- Job: hold two charging strips out to a dock, and act as the middle of a robot's front bumper.
- Datum: the block's back face; x from its middle, z above the floor (mm).
- Strips: 147 x 9 x 2, at z 85 and 104, each on two M4 studs at x ±58 that run out through the back. They carry 29.4 V and 7 A and must stand proud.
- Guides: two 8 mm shoulder screws enter from behind at x ±27, z 94.5, with M6 threads 11 long.
- Springs round the guides and a switch plunger at x 0, z 94.5 press on the back with 16 N at rest and 27 N after 12 mm of travel. Steel sleeves round the guides then stop it.
- Room: the bumper's ends stand at x ±143; stay between z 60 and 122.
- Knocks, splashes and disinfectant. 200 a year.

The block must insulate live strips and take knocks, so I rout it from acetal plate, 16 mm thick. It is 276 mm wide, which leaves 5 mm to the bumper at each end, and spans z 68 to 118.

Each strip lies in a bed 1 mm deep with 0.4 mm of play all round. Half its thickness stands proud for the dock. Between the beds 9 mm of plastic remain.

The guide threads sit in that gap. Acetal threads would wear under repeated knocks, so 7 mm holes, 12 deep, take metal M6 inserts and leave 4 mm of plastic in front. The studs pass through 4.5 mm holes.

An 8 mm bevel along the lower front edge and a 3 mm radius along the upper one blunt the two long edges that meet feet.

CAD program (CadQuery, mm):

```python
"""Charge block. Its back lies at z = 0 and its front faces +z; x runs from its middle, and y is the height above the floor, the brief's z."""

import cadquery as cq

CHARGE_W, CHARGE_T, CHARGE_EDGE, CHARGE_BEVEL, CHARGE_Z, CONTACT, CONTACT_Z = 276, 16, 3, 8, (68, 118), (147, 9, 2), (85, 104)
STUD_X, CONTACT_BED = 58, (CONTACT[0] + 0.8, CONTACT[1] + 0.8, 2)
GUIDE_X, GUIDE_Z = 27, sum(CONTACT_Z) / 2
GUIDE_THREAD = (6, 11)

CONTACT_STUDS = [(side * STUD_X, z) for z in CONTACT_Z for side in (-1, 1)]
GUIDES = [(side * GUIDE_X, GUIDE_Z) for side in (-1, 1)]


def drill(places, diameter, depth):
    return cq.Workplane("XY").pushPoints(places).circle(diameter / 2).extrude(depth)


low, high = CHARGE_Z
part = (
    cq.Workplane("YZ")
    .moveTo(low, 0)
    .lineTo(high, 0)
    .lineTo(high, CHARGE_T - CHARGE_EDGE)
    .tangentArcPoint((high - CHARGE_EDGE, CHARGE_T), relative=False)
    .lineTo(low + CHARGE_BEVEL, CHARGE_T)
    .lineTo(low, CHARGE_T - CHARGE_BEVEL)
    .close()
    .extrude(CHARGE_W / 2, both=True)
)
beds = (
    cq.Workplane("XY", origin=(0, 0, CHARGE_T))
    .pushPoints([(0, z) for z in CONTACT_Z])
    .rect(*CONTACT_BED[:2])
    .extrude(-CONTACT[2] / 2)
    .edges("|Z")
    .fillet(CONTACT_BED[2])
)
part = part.cut(beds)
part = part.cut(drill(CONTACT_STUDS, 4.5, CHARGE_T))
part = part.cut(drill(GUIDES, GUIDE_THREAD[0] + 1, GUIDE_THREAD[1] + 1))  # for inserts

result = part
```
